The latch of a circuit breaker rests on a small upright edge carried by a plastic trip bar. When the bar turns, the edge moves ahead from under the latch. Design the piece that forms this edge.

Heights are above the bar's axis.

- The bar's shaft reaches 2.2 mm up. A post on it, 5.4 mm wide and 10.5 mm high, offers a flat rear face 0.4 mm ahead of the axis.
- The post has a 2.1 mm cross hole 6.5 mm up, and a key 1.2 mm wide from 9.5 to 11.9 mm, projecting to the rear.
- The latch's underside is 12 mm up. It has a window 6.6 mm wide whose rear edge is 0.7 mm ahead of the axis; the piece must pass into it after 5 to 5.5° of turn.
- The latch presses down with an estimated 13 N when the breaker is on, and briefly up to 40 N.
- Volume: 200,000 a year.

A plastic edge would wear under the latch and shift the tripping point, so the edge is a separate plate. It is stamped from 0.8 mm stainless spring steel, which is hard as rolled and needs no plating on the sliding edge.

The thickness sets the release. Mounted on the post's rear face, the plate runs from 0.4 mm ahead of the axis to 0.4 mm behind it. Its rear face must travel 0.4 + 0.7 = 1.1 mm to clear the latch, and at a height of 11.95 mm that is 5.3°. The plate also stands centrally over the axis, so the latch's push hardly turns the bar.

It is 5.4 mm wide, which leaves 0.6 mm on each side in the latch's window. A notch 1.3 mm wide fits over the key, because a single rivet in the 2.1 mm hole would let the plate twist. The two lands beside the notch keep 3.3 mm of flat edge: 40 / (3.3 × 0.8) = 15 MPa.

The model, in FreeCAD:

```python
"""Catch."""

import FreeCAD as App
import Part
from FreeCAD import Vector

TRIP_BAR = Vector(-26, 33, 0)
NOSE_H = 45
CATCH_T = 0.8
CATCH_W = 5.4
CATCH_KEY = 1.2
CATCH_H = NOSE_H - TRIP_BAR.y - 0.05
RIVET_H = 6.5
SHAFT_D = 4.4


def mirrored(*corners):
    """Corners of the right half, and those of the left half after them."""
    return [*corners, *[(-a, b) for a, b in reversed(corners)]]


corners = mirrored(
    (CATCH_W / 2, SHAFT_D / 2),
    (CATCH_W / 2, CATCH_H),
    (CATCH_KEY / 2 + 0.05, CATCH_H),
    (CATCH_KEY / 2 + 0.05, CATCH_H - 2.6),
)
points = [Vector(x, -CATCH_T / 2, z) for x, z in corners]
part = Part.Face(Part.makePolygon(points + points[:1])).extrude(Vector(0, CATCH_T, 0))

# The four outer corners
edges = [
    e for e in part.Edges
    if abs(abs(e.CenterOfMass.x) - CATCH_W / 2) < 1e-6 and abs(e.CenterOfMass.y) < 1e-6
]
part = part.makeFillet(0.4, edges)

# Rivet hole
part = part.cut(Part.makeCylinder(1.05, CATCH_T + 2, Vector(0, -CATCH_T / 2 - 1, RIVET_H), Vector(0, 1, 0)))

result = part
Part.show(result)
```
